At the free end of a wide cutter bar, a shoe parts the standing grass from the cut strip. Please design the upright plate that joins this shoe to the portal's foot. x is measured inward from the portal's end, z from the ground.

The foot is an aluminium plate from x = -14 to 56 and z = 72 to 250, with M10 threads at x = 4 and 36, z = 108 and 222. The shoe's sole lies below, its top at z = 19; it reaches from x = -19 to 57 there. A guard tube of 32 mm diameter runs forward from the plate's front at x = 11, z = 172. The two inner bolts also hold the foot of a swath plate, 3 mm thick, which lies on the plate's front from x = 20 to 54 and z = 85 to 244. Grass passes inboard of x = 57.

If the tube's tip meets a stump, it is pushed back with 1.2 kN at x = -46, z = 35. The shoe slides through wet soil and stones. Yearly need: 150.

A stump pushes 66 mm outboard of the bolts' middle and 130 mm below it. That gives 79 N m about the upright axis and 156 N m about the level one. Over bolts 32 and 114 mm apart, the worst bolt sees about 1.2 + 0.7 = 1.9 kN, little for an M10.

The plate is 8 mm S355, laser-cut flat, since sole and tube are both to be welded to it. Its lower end is 73 mm wide and stands 2 mm inside the sole's outer edge and 1 mm inside the inner one. These ledges are too narrow for a fillet, so the weld runs along the plate's front, where the sole goes on forward. Above z = 150 the outer edge leans in by 3 mm to match the foot's width.

The tube stands between the two rows of bolts, 29 mm clear of the upper holes, so a socket still reaches the heads. But it reaches to x = 27, 7 mm over the swath plate's foot, and a weld all round it would keep a plain foot off the plate. The tube also leans outward by 7°, so its square-cut end stands up to 4 mm off the plate at the inner side. To bridge that gap, a 5 mm weld grows to 7 mm above and below the tube and to 9 mm at its inner side, where it ends at x = 36. The swath plate's designer is therefore asked for a notch in the foot, from its outer edge to x = 38, between z = 147 and 197. It clears the weld by 2 mm and leaves 16 mm of the foot's width beside it. The holes are 11 mm, and the top corners have 10 mm radii so they don't catch grass.

The part in CadQuery (millimetres):

```python
"""Divider plate, drawn lying flat.

x runs inward from the portal's end, y is the height above the ground (the brief's z), and z runs forward from the face that lies on the foot.
"""

import cadquery as cq

SHOE_T = 8
FOOT_BOLTS = {hand: [(inward, z) for inward in pair for z in (222, 108)] for hand, pair in [(1, (76, 22)), (-1, (36, 4))]}  # in from the portal's end, and height; -1 is the free end, 1 the other
SOLE_Z = 13
SOLE_T = 6
SOLE_TOP = SOLE_Z + SOLE_T
SWATH_IN = {1: 98, -1: 58}

inner = SWATH_IN[-1] - 2
plate = (
    cq.Workplane("XY")
    .polyline([(-17, SOLE_TOP), (inner, SOLE_TOP), (inner, 244), (-14, 244), (-17, 150)])
    .close()
    .extrude(SHOE_T)
    .edges("|Z")
    .edges(">Y")
    .fillet(10)
    .faces(">Z")
    .workplane(origin=(0, 0, 0))
    .pushPoints(FOOT_BOLTS[-1])
    .hole(11)
)

result = plate
```
